This plate carries a sewer robot's whole cutting head on the end of its roll shaft; six are built a year. The origin is on the shaft's axis in the plate's front face, y across, z up. The shaft's 50 mm head bears 14 mm behind, with a 24 mm pilot 6 long, four M6 threads on a 37 circle at 45 degrees and a 6 mm dowel at z −18.5. Lugs for two columns sit on edges at z 93 and −81, y ±57, each with an M5 screw and two 4 mm dowels 7.5 either side. A feed base takes M6 at y ±33, z −51 and −38, and dowels at z −64.5. A motor cap takes M5 at y ±30, z 69, with its cable between. M8 × 1 switches stand at (−50, −57) and (50, 9). A frame bolts to the sides at y ±71, z 23.5 and −64, with M6. The cutter pushes back with 850 N, 75 mm ahead. It turns in a wet bore of 144 mm radius.

All the head's positions meet here, so I mill the plate from one piece of 6061, where they can be bored in few settings, and hard anodise it against grit. Its corners stay within 117 mm of the axis.

The pilot centres it. The one dowel goes into a slot 6.02 wide that points at the pilot and has 0.3 mm of float each way, so it sets the angle without fighting the pilot. The peak push makes 850 × 89 mm = 76 N m at the shaft's face. About the head's lower edge the two upper M6 screws take roughly 1 kN each, well within their preload. Their heads are sunk 6.5.

The lug and frame threads run into the edges at mid-thickness. Between them the full 14 mm isn't needed, so six pockets, 9 deep from behind, leave a 5 mm web and save about 176 g. A crest 84 wide rises 7 mm between the upper lugs.

The model, in FreeCAD:

```python
"""Guide plate."""

import math
import FreeCAD as App
import Part
from FreeCAD import Vector

PITCH = {2.5: 0.45, 3: 0.5, 4: 0.7, 5: 0.8, 6: 1, 8: 1.25, 10: 1.5}  # ISO 261, coarse
CLEARANCE = {2.5: 2.9, 3: 3.4, 4: 4.5, 5: 5.5, 6: 6.6, 8: 9}  # ISO 273, medium
COUNTERBORE = {4: 8, 5: 10, 6: 11}
LEAD = 0.5
DOWEL = 4
DOWEL_DEPTH, DOWEL_FLOAT, DOWEL_PLAY = 6, 0.3, 0.02  # the slot for the shaft's dowel: its depth, the float each way along it and the play across it
PILOT_D = 24
PILOT_LENGTH = 6
HEAD_PCD = 37
GUIDE_THICK = 14
GUIDE_HALF = 71
GUIDE_BOTTOM = -81
GUIDE_TOP = 93
GUIDE_CREST_HALF = 42
PLATE_POCKETS, PLATE_POCKET_DEPTH = [(0, 86, 76, 18), (-37, 42, 34, 38), (37, 42, 34, 38), (-50, -15, 30, 32), (50, -15, 30, 32), (0, -52, 44, 40)], 9  # y, z, width and height in its rear face
COLUMN_Y = 57
LUG_THICK = 7
LUG_DOWEL_Y = 7.5
LUG_THREAD = 10.3
BASE_TOP = -58
BASE_THICK = 13
TUBE_SEAT = 4
RIB_Y = 33
RIB_SCREW_Z = (-51, -38)
TUBE_LENGTH = 118
CAP_WIRE_Z = 13
CAP_SCREW_Y = 30
CAP_Z = BASE_TOP - TUBE_SEAT + TUBE_LENGTH
SLIDE_Z = 8
SLIDE_HEIGHT = 80
SWITCH_D = 8
SWITCH_Y = 50
SLIDE_BOTTOM, SLIDE_TOP = SLIDE_Z - SLIDE_HEIGHT / 2, SLIDE_Z + SLIDE_HEIGHT / 2
FEED_DOWN, FEED_UP, OVERRUN = BASE_TOP - SLIDE_BOTTOM, GUIDE_TOP - SLIDE_TOP, 1
SWITCH_PLACES = [(-SWITCH_Y, SLIDE_BOTTOM + FEED_DOWN + OVERRUN), (SWITCH_Y, SLIDE_BOTTOM + FEED_UP - SWITCH_D / 2)]  # the slides' lower edges pass them 1 away: at its stop one covers the lower switch, and the other has left the upper one's face
RAIL_Z = 23.5
STAY_FOOT_Z = -64
UP = Vector(0, 0, 1)
DOWN = Vector(0, 0, -1)
FRONT = Vector(1, 0, 0)
REAR = Vector(-1, 0, 0)
SIDES = (-1, 1)


def sin(angle):
    return math.sin(math.radians(angle))


def cos(angle):
    return math.cos(math.radians(angle))


def facing(way, points):
    """Places on a face that looks along way."""
    return [(Vector(*point), way) for point in points]


def on_circle(d, angles):
    return [(d / 2 * cos(a), d / 2 * sin(a)) for a in angles]


def hole(places, d, depth, lead=0):
    tools = []
    for point, way in places:
        inward = way * -1
        tools.append(Part.makeCylinder(d / 2, depth, point, inward))
        if lead:
            tools.append(Part.makeCone(d / 2 + lead, d / 2, lead, point, inward))
    return tools


def tapped(places, d, depth):
    """A blind thread, drilled two pitches deeper."""
    return hole(places, d, depth) + hole(places, d - PITCH[d], depth + 2 * PITCH[d])


def counterbored(places, d, sink, depth):
    return hole(places, CLEARANCE[d], depth) + hole(places, COUNTERBORE[d], sink)


def across(x, points):
    return [(x, y, z) for y, z in points]


def slot(x, y, z, d, float_z, depth):
    """A slot along z, sunk towards the front."""
    r = d / 2
    low, high = z - float_z, z + float_z
    a, b = Vector(x, y - r, low), Vector(x, y - r, high)
    c, e = Vector(x, y + r, high), Vector(x, y + r, low)
    wire = Part.Wire([
        Part.LineSegment(a, b).toShape(),
        Part.Arc(b, Vector(x, y, high + r), c).toShape(),
        Part.LineSegment(c, e).toShape(),
        Part.Arc(e, Vector(x, y, low - r), a).toShape(),
    ])
    return Part.Face(wire).extrude(FRONT * depth)


def pocket(y, z, width, height):
    box = Part.makeBox(PLATE_POCKET_DEPTH, width, height, Vector(-GUIDE_THICK, y - width / 2, z - height / 2))
    middle = -GUIDE_THICK + PLATE_POCKET_DEPTH / 2
    return box.makeFillet(8.5, [e for e in box.Edges if abs(e.CenterOfMass.x - middle) < 1e-6])


HEAD_SCREW_ANGLES = (45, 135, 225, 315)
HEAD_DOWEL_D, HEAD_DOWEL_AT = 6, (0, -HEAD_PCD / 2)  # the pilot centres the guide plate, and one dowel clocks it, in a slot that points at the pilot
HEAD_SCREWS = facing(FRONT, across(0, on_circle(HEAD_PCD, HEAD_SCREW_ANGLES)))
RIB_SCREWS = facing(FRONT, [(0, s * RIB_Y, z) for s in SIDES for z in RIB_SCREW_Z])
CAP_SCREWS = facing(FRONT, [(0, s * CAP_SCREW_Y, CAP_Z + CAP_WIRE_Z) for s in SIDES])
BASE_DOWELS = [(0, s * RIB_Y, BASE_TOP - BASE_THICK / 2) for s in SIDES]
LUGS = [(s * COLUMN_Y, z, way) for z, way in ((GUIDE_BOTTOM, DOWN), (GUIDE_TOP, UP)) for s in SIDES]
LUG_THREADS = [(Vector(-GUIDE_THICK / 2, y, z), way) for y, z, way in LUGS]
LUG_DOWEL_HOLES = [(Vector(-GUIDE_THICK / 2, y + s * LUG_DOWEL_Y, z), way) for y, z, way in LUGS for s in SIDES]
FRAME_BOLTS = [place for z in (RAIL_Z, STAY_FOOT_Z) for s in SIDES for place in facing(Vector(0, s, 0), [(-GUIDE_THICK / 2, s * GUIDE_HALF, z)])]
HEAD_SCREW_SINK = 6.5

half = [
    (GUIDE_HALF - 3, GUIDE_BOTTOM),
    (GUIDE_HALF, GUIDE_BOTTOM + 3),
    (GUIDE_HALF, GUIDE_TOP - 3),
    (GUIDE_HALF - 3, GUIDE_TOP),
    (GUIDE_CREST_HALF, GUIDE_TOP),
    (GUIDE_CREST_HALF, GUIDE_TOP + LUG_THICK),
]
outline = [Vector(-GUIDE_THICK, y, z) for y, z in half + [(-y, z) for y, z in reversed(half)]]
plate = Part.Face(Part.makePolygon(outline + outline[:1])).extrude(FRONT * GUIDE_THICK)
crest_edges = [
    e for e in plate.Edges
    if abs(e.CenterOfMass.x + GUIDE_THICK / 2) < 1e-6 and abs(abs(e.CenterOfMass.y) - GUIDE_CREST_HALF) < 1e-6
]
plate = plate.makeFillet(3.2, crest_edges)

tools = hole(facing(REAR, [(-GUIDE_THICK, 0, 0)]), PILOT_D, PILOT_LENGTH + 0.5, LEAD)
tools += counterbored(HEAD_SCREWS, 6, HEAD_SCREW_SINK, GUIDE_THICK)
tools.append(slot(-GUIDE_THICK, *HEAD_DOWEL_AT, HEAD_DOWEL_D + DOWEL_PLAY, DOWEL_FLOAT, DOWEL_DEPTH))
tools += hole(RIB_SCREWS, 6, GUIDE_THICK)
tools += hole(CAP_SCREWS, 5, GUIDE_THICK)
tools += hole(facing(REAR, [(-GUIDE_THICK, 0, CAP_Z + CAP_WIRE_Z)]), 12, GUIDE_THICK, LEAD)
tools += hole(facing(REAR, across(-GUIDE_THICK, SWITCH_PLACES)), SWITCH_D, GUIDE_THICK)
tools += tapped(LUG_THREADS, 5, LUG_THREAD)
tools += hole(LUG_DOWEL_HOLES + facing(FRONT, BASE_DOWELS), DOWEL, 7)
tools += tapped(FRAME_BOLTS, 6, 13)
tools += [pocket(*place) for place in PLATE_POCKETS]
for tool in tools:
    plate = plate.cut(tool)

result = plate.removeSplitter()
Part.show(result)
```
